Each drive wheel of a 28 g toy has its own short axle; the two lie on one line. Measure outward from the toy's centre line.

- Inner bearing: a plastic seat 1.55 mm wide, out to 1.0 mm. The other axle uses the other half, so this one may not cross the centre.
- Gear: bore 1.45 mm, from 1.2 to 4.1 mm, fixed in place there.
- Outer bearing: a seat 1.95 mm wide in a wall from 8.5 to 9.4 mm.
- Wheel hub: bore 1.45 mm, from 9.7 to 13.3 mm, fixed.
- A stop stands at 13.9 mm.
- Torque 6 mN·m with the wheel held; speed to 660 rpm.
- Greased, indoors.
- It drops into its seats from above with gear and wheel already on.
- 400,000 pieces a year, fitted by hand, so it should not matter which end goes first.

At 400,000 a year a small stepped pin is headed from wire, not turned. I take C10C, which upsets cleanly. Stress does not decide: 6 mN·m on a 1.5 mm end gives 16 × 6 / (π × 1.5³) = 9 MPa.

Position decides the shape. Gear and hub must stop at 4.1 and 9.7 mm, so the middle is a thicker body, 1.9 mm across and 5.6 long, whose two shoulders stop them. The press needs no gauge. That body also runs in the outer seat.

Both ends are 1.5 mm across and 4 mm long, so the axle can go in either way round. They are knurled under gear and hub, for 2.8 mm from each shoulder, and pressed into 1.45 mm bores. The last 1.2 mm stays plain, as either end may run in the inner seat. The whole is 13.6 mm long. It starts 0.1 mm from the centre line and leaves 0.2 mm before the outer stop. But a gear that starts at 1.2 mm stands 0.2 mm off the inner seat, and lets the axle slide in until its end is 0.1 mm past the centre and rubs on the other axle. So I ask the gear's designer to lengthen its hub inward by 0.15 mm, to start at 1.05 mm; the axle's end then stops 0.05 mm short of the centre, and the two axles stay 0.1 mm apart. I don't shorten the axle's two ends by 0.15 mm instead: slid out to its stop, it would then have only 0.1 mm of its full 1.5 mm diameter left in the inner seat. The ends have 0.3 mm lead-ins.

CAD program (CadQuery, mm):

```python
"""Axle, standing on its inner end: z = 0 lies 0.1 mm from the toy's centre line, and z runs outward. The knurls are drawn plain."""

import cadquery as cq

LEAD_IN = 0.3  # chamfer at both ends
AXLE_D = 1.5
AXLE_BODY_D = 1.9
AXLE_END = 4
AXLE_LENGTH = 13.6

result = (
    cq.Workplane("XY")
    .circle(AXLE_D / 2)
    .extrude(AXLE_LENGTH)
    .faces("<Z or >Z")
    .chamfer(LEAD_IN)
    .union(
        cq.Workplane("XY", origin=(0, 0, AXLE_END))
        .circle(AXLE_BODY_D / 2)
        .extrude(AXLE_LENGTH - 2 * AXLE_END)
    )
)
```
